The aileron servo of a drone's right wing lies flat inside the wing and must come out through the underside. This part holds it. Datum: the hinge line at the pushrod; "ahead" is square to the hinge, "out" is along it to the tip.

The lower skin's inner face is 7.9 mm below the hinge; the upper one is at least 13 mm above it. A cover 44 x 60 mm closes the skin's window, centred 51 ahead and 19 out. Its inner face is 5.8 mm below the hinge, and it has four holes at 16 ahead and behind and 26 out and in from its centre.

The servo is 30 long, 15 thick and 31 deep, its case starting 4.5 out. Its centre is 51 ahead and 2 above the hinge. Its arm, 22 long, hangs in line with the pushrod from a shaft 58 ahead and 2 above the hinge, and swings 20° each way. Two ears, 1.5 thick, have holes 33 and 69 ahead, 20 out. All screws are 2.2 x 6.5 mm tapping screws. The lead leaves inward, 44 ahead, with a plug of 10 x 4 mm. Peak torque is 2 N m. 100 a year.

I print this frame in PA12 powder. It has seats at two heights and must lie on the skin's inner face, and nylon takes tapping screws directly.

It is a ring of 53 x 69 mm, bonded to the lower skin round the window and following it with 0.15 mm for glue. It ends 11 mm above the hinge and leaves the upper skin free. The lowest part is opened to 45 x 61 mm, so the cover drops in with 0.5 mm all round and rests on a ledge 5.8 mm below the hinge.

The servo goes up from below through an opening 30.5 mm long. Its ears stop against two seats and are screwed from the same side, so the wing never has to be opened. At 2 N m the ears, 36 mm apart, see 2 / 0.036 = 56 N each: one presses on its seat, the other pulls on its screw. The pushrod's force, 2 / 0.022 = 91 N, also loads the screws sideways: 91 / 2 = 45 N each along it and, as it acts 20 mm inward of them, 91 x 20 / 36 = 51 N across it, together 68 N. Each screw bites 5 mm deep, so the nylon bears 68 / (2.2 x 5) = 6 N/mm², far below its strength of about 45.

All six holes are 1.7 mm for the tapping screws. A channel of 11 x 5 mm toward the root lets the lead out with its plug on.

CAD program (CadQuery, mm):

```python
"""Right wing servo frame, where it lies in the drone: x forward from the main spar, y to the left wing, z up from the floor.

The brief's datum, the hinge line at the pushrod, is at x -138, y -1085, z 357. The left frame is built first and mirrored.
"""

import math
import cadquery as cq

BOND = 0.15  # glue line
SEAM = 0.5  # gap round hatches and covers, and at the wing root
PILOT = {2.2: 1.7}  # for tapping screws
STATIONS = (0, 1.25, 2.5, 5, 10, 15, 20, 30, 40, 50, 60, 70, 80, 90, 100)
CLARK_UPPER = (3.5, 5.45, 6.5, 7.9, 9.6, 10.69, 11.36, 11.7, 11.4, 10.52, 9.15, 7.35, 5.22, 2.75, 0)
CLARK_LOWER = (3.5, 1.93, 1.47, 0.93, 0.42, 0.15, 0.03, 0, 0, 0, 0, 0, 0, 0, 0)
WING_ROOT, WING_TIP = (130, 153, 415, 337), (1650, 90, 244, 356)  # y, x of the nose, chord, z of the trailing edge
WING_START, WING_END = WING_ROOT[0] + SEAM, 1607
DEPTH = 1.08  # factor on the section's thickness
FLAP_START, FLAP_CHORD = 868, 56
HORN = 1085  # y of the linkage
SERVO, SERVO_Z = 15, 2  # thickness of the servo, its axis above the hinge
SERVO_LENGTH, SERVO_HEIGHT, SERVO_AXIS, SERVO_NECK = 30, 31, 8, 4.5
SERVO_EAR, SERVO_EAR_THICK, SERVO_EAR_AT, SERVO_LEAD = 6, 1.5, 20, -14
SERVO_PLUG_WAY = (11, 5)  # a mated pair of servo plugs is drawn out through it
SERVO_EARS = (SERVO_AXIS - SERVO_LENGTH - SERVO_EAR / 2, SERVO_AXIS + SERVO_EAR / 2)
SERVO_REACH = 58  # from the hinge to the servo's axis
COVER = (44, 60)
COVER_AT = (SERVO_REACH + SERVO_AXIS - SERVO_LENGTH / 2, 19)
COVER_SCREWS = [(COVER_AT[0] + x, COVER_AT[1] + y) for x in (-16, 16) for y in (-26, 26)]
COVER_Z = SERVO_Z - SERVO / 2 - 0.3  # inner face of the servo cover, from the hinge


def foil_curve(points, side, out=0.0):
    """One side of an aerofoil through its points, from the nose back, moved outward by out."""
    ways = [cq.Vector(0, 0, side), *((b - a).normalized() for a, b in zip(points, points[2:])), cq.Vector(-1, 0, 0)]
    moved = [p + cq.Vector(w.z, 0, -w.x) * (side * out) for p, w in zip(points, ways)]
    return cq.Edge.makeSpline(moved, parameters=[math.sqrt(s) for s in STATIONS])


def station(y):
    """x of the nose, chord, and z of the trailing edge."""
    part = (y - WING_ROOT[0]) / (WING_TIP[0] - WING_ROOT[0])
    return [a + (b - a) * part for a, b in zip(WING_ROOT[1:], WING_TIP[1:])]


def curve(y, side, out=0.0):
    """One side of the wing at y. side is 1 above and -1 below."""
    nose, chord, z = station(y)
    heights = CLARK_UPPER if side > 0 else CLARK_LOWER
    points = [cq.Vector(nose - chord * s / 100, y, z + h * DEPTH * chord / 100) for s, h in zip(STATIONS, heights)]
    return foil_curve(points, side, out)


def section(y, out, reach):
    """The outline at y, out from the inside of the skins, from the nose back over reach of its length."""
    upper, lower = (edge.trim(0, edge.paramAt(reach)) for edge in (curve(y, side, out) for side in (1, -1)))
    back = cq.Edge.makeLine(upper.endPoint(), lower.endPoint())
    return cq.Wire.assembleEdges([upper, back, lower])


def body(y0, y1, out, reach):
    return cq.Solid.makeLoft([section(y, out, reach) for y in (y0, y1)], True)


def height(x, y, side):
    """z of the inside of a skin."""
    points = curve(y, side).positions([k / 120 for k in range(120, -1, -1)])
    k = min(max(sum(p.x <= x for p in points), 1), len(points) - 1)
    a, b = points[k - 1], points[k]
    return a.z + (b.z - a.z) * (x - a.x) / (b.x - a.x)


def hinge_point(y):
    """Midway between the skins, where the flap is hinged."""
    nose, chord, _ = station(y)
    x = nose - chord + FLAP_CHORD
    return cq.Vector(x, y, (height(x, y, 1) + height(x, y, -1)) / 2)


def hinge_plane(y):
    """On the hinge line: x forward, y along the hinge."""
    a, b = hinge_point(FLAP_START), hinge_point(WING_END)
    along = (b - a).normalized()
    ahead = along.cross(cq.Vector(0, 0, 1)).normalized()
    origin = a + (b - a) * ((y - a.y) / (b.y - a.y))
    return cq.Plane(origin, ahead, ahead.cross(along))


def servo_frame():
    """Bonded on the lower skin round its window"""
    window = (
        cq.Workplane("XY", origin=(*COVER_AT, COVER_Z))
        .rect(COVER[0] + 2 * SEAM, COVER[1] + 2 * SEAM)
        .extrude(-SERVO_LENGTH)
        .edges("|Z")
        .fillet(3 + SEAM)
    )
    servo = cq.Workplane("XY", origin=(COVER_AT[0], (SERVO_HEIGHT + SEAM) / 2, 0)).box(
        SERVO_LENGTH + SEAM, SERVO_HEIGHT + 2 * SERVO_NECK, 2 * SERVO_LENGTH
    )
    ears = (
        cq.Workplane("XY", origin=(COVER_AT[0], SERVO_EAR_AT, SERVO_Z + SERVO_EAR_THICK / 2))
        .rect(SERVO_LENGTH + 2 * SERVO_EAR + SEAM, SERVO_EAR + 1)
        .extrude(-SERVO_LENGTH)
    )
    screws = (
        cq.Workplane("XY")
        .pushPoints([*COVER_SCREWS, *[(SERVO_REACH + x, SERVO_EAR_AT) for x in SERVO_EARS]])
        .circle(PILOT[2.2] / 2)
        .extrude(SERVO_LENGTH, both=True)
    )
    plug_way = cq.Workplane("XY", origin=(SERVO_REACH + SERVO_LEAD, -SERVO_LENGTH / 2, SERVO_Z)).box(
        SERVO_PLUG_WAY[0], SERVO_LENGTH, SERVO_PLUG_WAY[1]
    )
    frame = (
        cq.Workplane("XY", origin=(*COVER_AT, SERVO_Z + 9))
        .rect(COVER[0] + 9, COVER[1] + 9)
        .extrude(-SERVO_LENGTH)
        .edges("|Z")
        .fillet(6)
        .cut(window)
        .cut(servo)
        .cut(ears)
        .cut(screws)
        .cut(plug_way)
    )
    placed = cq.Workplane(obj=frame.val().moved(hinge_plane(HORN).location))
    return placed.intersect(cq.Workplane(obj=body(WING_START, WING_END, -BOND, 0.9)))


left = servo_frame()

result = left.mirror("XZ")
```
